Frame of a pneumatic rotary actuator, in which a rack turns a pinion. Datum: centre of the base; x along the rack, y to the rear, z up.

- Output on the y axis at z 63: two bearings, 72 x 12 mm, and a pinion 70 mm across, fitted from the rear.
- At y ±33.5 seats a flange, 97 mm across and 9 thick, with a 72 mm spigot and six M5 screws on an 85 mm circle. It may stand 6 mm proud.
- Rack and shoe go in along x at z 110, within a 40 mm circle; the rack slides there.
- Barrels, 45 mm outside, end at x ±46. Four M6 tie rods each, on a 40 mm square, end at x ±48 and pull 3.3 kN apiece.
- An M16 x 1.5 screw from above, at x 0, y 0, sets the shoe; an M6 screw from the rear, at z 141, locks it.
- M10 machine screws, front or rear: x ±29, z 140; x ±48, z 25.
- M5 breather into the gear room.
- 800 a year.

Three sets of bores must agree here: output, rack and barrels. I mill the block from 6061, one set-up a face, and bore both bearing seats in one pass from the front, so that they share an axis.

The block is 120 wide. That gives each barrel a seat 14 mm deep and each tie rod 12 mm of thread, two diameters. At 75 deep, the flange recesses are 4 mm deep and the flanges stand 5 proud. At 150 high, 5 mm of metal remains over the upper M10 holes.

The rack's way is 41 mm, which leaves 0.5 a side for the shoe to be set, and 8.5 mm of wall to the upper M10 holes. It breaks into the 72 mm bearing bore, where rack and pinion meet.

The M10 threads are 20 deep and repeated in the rear face. The breather sits in a 5 mm well in one side, out of harm's way, and its hole runs through to the gear room.

The model, in CadQuery:

```python
"""Housing."""

import cadquery as cq
from math import radians, tan

OUTPUT_Z = 63
BARREL_Z = 110
EDGE = 0.5  # chamfer on edges, and lead-in of seats
SMALL_EDGE = 0.3
DRILL_POINT = 140
FLAT = 180
HOUSING_W, HOUSING_D, HOUSING_H, HOUSING_EDGE = 120, 75, 150, 0.8
MOUNT_HOLES = [(-29, 140), (29, 140), (-48, 25), (48, 25)]  # x, z
MOUNT_TAP = dict(d=10, pitch=1.5, core=8.5, thread=20, depth=24)  # thread, and its repeat in the rear face
RECESS_D, RECESS_DEPTH = 97.4, 4  # sinks the flange
RECESS_Y = HOUSING_D / 2 - RECESS_DEPTH
FLANGE_TAP = dict(d=5, pitch=0.8, core=4.2, thread=9.5, depth=12)
RACK_WAY_D = 41
BARREL_SEAT_D, BARREL_SEAT_DEPTH = 45.15, 14
ROD_TAP = dict(d=6, pitch=1, core=5, thread=14, depth=17)
BREATHER_TAP = dict(d=5, pitch=0.8, core=4.2, thread=8, depth=21)  # vents the gear room, and takes grease for the teeth
BREATHER_WELL_D, BREATHER_WELL_DEPTH = 14, 5  # sinks the breather, with room for its socket
BEARING_D = 72
FLANGE_PCD = 85
FLANGE_SCREWS = 6
SHOE_SCREW_D = 16
JAM_D = 6
JAM_Z = 141
JAM_WELL_D, JAM_WELL_DEPTH = 6.6, 14
ROD_SQUARE = 40


def point_length(d, angle=DRILL_POINT):
    return d / 2 / tan(radians(angle / 2))


def hole(place, steps, point=DRILL_POINT, mouth=0):
    """A hole at each point of the workplane: (diameter, depth) steps, a drill's point and a chamfered mouth."""
    first, corners, top = steps[0][0], [(0, 0)], 0
    for d, depth in steps:
        corners += [(d / 2, -top), (d / 2, -depth)]
        top = depth
    if mouth:
        corners[1:2] = [(first / 2 + mouth, 0), (first / 2, -mouth)]
    corners.append((0, -top - round(point_length(steps[-1][0], point), 6)))
    tool = cq.Workplane("XZ").polyline(corners).close().revolve(360, (0, 0), (0, 1)).val()
    return place.eachpoint(lambda loc: tool.moved(loc), True)


def tapped(place, tap, point=DRILL_POINT):
    return hole(place, [(tap["d"], tap["thread"]), (tap["core"], tap["depth"])], point, SMALL_EDGE)


def front_or_rear(side, y, z=0):
    """A workplane that faces out of the front (-1) or the rear (1)."""
    return cq.Workplane(cq.Plane(origin=(0, side * y, z), xDir=(1, 0, 0), normal=(0, side, 0)))


def end_face(side):
    """A workplane on the left (-1) or right (1) end, about the barrel's axis."""
    return cq.Workplane(cq.Plane(origin=(side * HOUSING_W / 2, 0, BARREL_Z), xDir=(0, 1, 0), normal=(side, 0, 0)))


block = cq.Workplane("XY").box(HOUSING_W, HOUSING_D, HOUSING_H, centered=(True, True, False))
housing = block
for axis in ("|X", "|Y", "|Z"):
    housing = housing.intersect(block.edges(axis).chamfer(HOUSING_EDGE))

# Output bore, flange recesses and their screws
for side in (-1, 1):
    recess = front_or_rear(side, RECESS_Y, OUTPUT_Z)
    screws = recess.polarArray(FLANGE_PCD / 2, 0, 360, FLANGE_SCREWS)
    housing = (
        housing
        .cut(hole(front_or_rear(side, HOUSING_D / 2, OUTPUT_Z), [(RECESS_D, RECESS_DEPTH)], FLAT))
        .cut(hole(recess, [(BEARING_D, RECESS_Y)], FLAT, EDGE))
        .cut(tapped(screws, FLANGE_TAP))
    )

# Mounting holes, front and rear
for side in (-1, 1):
    mounts = front_or_rear(side, HOUSING_D / 2).pushPoints([(x, -side * z) for x, z in MOUNT_HOLES])
    housing = housing.cut(tapped(mounts, MOUNT_TAP))

# Rack way, barrel seats and tie rod threads
housing = housing.cut(
    cq.Workplane("YZ", origin=(0, 0, BARREL_Z)).circle(RACK_WAY_D / 2).extrude(HOUSING_W / 2, both=True)
)
for side in (-1, 1):
    rods = end_face(side).rarray(ROD_SQUARE, ROD_SQUARE, 2, 2)
    housing = (
        housing
        .cut(hole(end_face(side), [(BARREL_SEAT_D, BARREL_SEAT_DEPTH)], FLAT, EDGE))
        .cut(tapped(rods, ROD_TAP))
    )

# Shoe screw, the jam screw that locks it, and the breather
shoe = cq.Workplane("XY", origin=(0, 0, HOUSING_H))
jam = front_or_rear(1, HOUSING_D / 2, JAM_Z)
breather_well = cq.Workplane("YZ", origin=(HOUSING_W / 2, 0, OUTPUT_Z))
breather = cq.Workplane("YZ", origin=(HOUSING_W / 2 - BREATHER_WELL_DEPTH, 0, OUTPUT_Z))
housing = (
    housing
    .cut(hole(shoe, [(SHOE_SCREW_D, HOUSING_H - BARREL_Z)], FLAT, EDGE))
    .cut(hole(jam, [(JAM_WELL_D, JAM_WELL_DEPTH), (JAM_D, HOUSING_D / 2)], FLAT, SMALL_EDGE))
    .cut(hole(breather_well, [(BREATHER_WELL_D, BREATHER_WELL_DEPTH)], FLAT, EDGE))
    .cut(tapped(breather, BREATHER_TAP))
)

result = housing
```
